An exhaust pipe starts at the rear face of a vacuum pump's silencer and must come off at overhaul. Design the piece that joins the two. Zero is the middle of the silencer's opening.

- Silencer: aluminium, with a machined pad about 52 mm wide and 29 mm high round a 17 mm opening. Two M5 threads, 9 mm deep, lie 18 mm to the left and right.
- Pipe: stainless steel 304, 20 mm outside and 17 mm inside, square to the pad. Its end stands 3 mm off the pad.
- Gas at up to 0.5 bar and about 100 °C, at times with condensing solvent vapour, must not leak out.
- Feet of the pump stand 25 mm to the left and 37 mm to the right; the deck is 18.5 mm below.
- The screws are driven from behind, beside the pipe.
- Yearly number: 1,500.

The pipe side can be permanent, while the silencer side must open. So the pipe is welded in, and an O-ring seals against the pad. That calls for stainless steel 304 like the pipe's, which also stands the condensate.

A plate of 48 × 28 mm covers the pad's sealing area and passes between the feet. It is 6 mm thick, as socket and seal share that thickness. From behind, a 20.2 mm socket goes 3 mm deep and centres the pipe. In front, a groove 1.5 mm deep holds an O-ring 20 × 2, squeezed by a quarter. Between the two remain 1.5 mm of steel. The bore is 17 mm, so the gas meets no step.

The gas pushes with at most 0.05 N/mm² × 479 mm² = 24 N, so two M5 screws are ample. At 18 mm from the middle, their 8.5 mm heads leave 3.7 mm beside the pipe for the weld.

It is milled from flat bar, and passivated after welding.

The part in OpenSCAD (millimetres):

```openscad
// Riser flange.

$fn = 96;

GROOVE = [2.7, 1.5];  // 2 mm cord: width and depth
RISER_D = 20;
RISER_WALL = 1.5;
RISER_FLANGE = 6;
RISER_SCREW_X = 18;
RISER_SEAL = 20;
RISER_SOCKET = RISER_D + 0.2;
RISER_OUTLINE = [-24, 24, -14, 14, 8];  // x from, to, y from, to, corner radius
CLEAR = 5.5;  // M5
eps = 0.01;

module rect(u0, u1, v0, v1, r) {
    translate([u0 + r, v0 + r])
        offset(r = r)
            square([u1 - u0 - 2 * r, v1 - v0 - 2 * r]);
}

// Face groove for an O-ring of that bore and a 2 mm cord, open at z = 0 and cut upwards.
module ring_groove(bore) {
    wide = GROOVE[0];
    deep = GROOVE[1];
    inner = bore / 2 + 1 - wide / 2;
    translate([0, 0, -eps])
        rotate_extrude()
            translate([inner, 0])
                square([wide, deep + eps]);
}

difference() {
    linear_extrude(RISER_FLANGE)
        rect(RISER_OUTLINE[0], RISER_OUTLINE[1], RISER_OUTLINE[2], RISER_OUTLINE[3], RISER_OUTLINE[4]);

    translate([0, 0, -eps])
        cylinder(d = RISER_D - 2 * RISER_WALL, h = RISER_FLANGE + 2 * eps);
    for (s = [-1, 1])
        translate([s * RISER_SCREW_X, 0, -eps])
            cylinder(d = CLEAR, h = RISER_FLANGE + 2 * eps);

    translate([0, 0, RISER_FLANGE / 2])
        cylinder(d = RISER_SOCKET, h = RISER_FLANGE / 2 + eps);

    ring_groove(RISER_SEAL);
}
```
